Stiffener wanted, one down each side, under a work basket's floor.

The floor is a 20 mm steel plate, 980 mm wide. With x measured forward from the basket's pivot, it runs from −110 to 1,120. A spray arm hangs from a slew drive under the floor at x = 880. Together with the crew's weight it bends the floor over the basket's uprights, near x = 330, with 12 kN·m: 6 for each stiffener.

The drive's housing reaches 207 mm from the middle, so the inner face of your part stands at 224.5 mm. Two cross members, 15 mm thick and 100 mm deep, butt against that face at x = 40 and 520. A turntable turns 110 mm below the floor's underside, and nothing may hang lower than that.

Concrete rebound sticks to everything here. We need twelve a year.

A flat bar on edge, welded under the floor, uses the plate above as its second flange. With 15 × 100 mm of rib and half of the floor's width, the section has a modulus of about 61 cm³ at its lower edge. So 6 kN·m gives 98 MPa, well inside S355. The 100 mm depth also leaves 10 mm over the turntable and matches the cross members.

It is laser-cut from 15 mm plate and runs from x = −40 to 990, past both the uprights and the slew axis.

Full depth is needed only in between. The rear end rises from 100 to 30 mm between x = 25 and −40, just behind the first cross member, and the front end between x = 820 and 990. The slopes let the stiffness fade out instead of stopping at a hard end on the floor, and they save weight at the front. The part is symmetrical through its thickness, so it fits either side.

CAD program (OpenSCAD, mm):

```openscad
// Floor rib.

$fn = 96;

FLOOR_RIB = 100;
FLOOR_RIB_T = 15;
FLOOR_RIB_X = [-40, 990];
CROSS_RIBS = [40, 520];

rear = FLOOR_RIB_X[0];
front = FLOOR_RIB_X[1];

module rib() {
    linear_extrude(height = FLOOR_RIB_T, center = true)
        polygon([
            [rear, 0],
            [rear, -30],
            [CROSS_RIBS[0] - 15, -FLOOR_RIB],
            [front - 170, -FLOOR_RIB],
            [front, -30],
            [front, 0]
        ]);
}

rib();
```
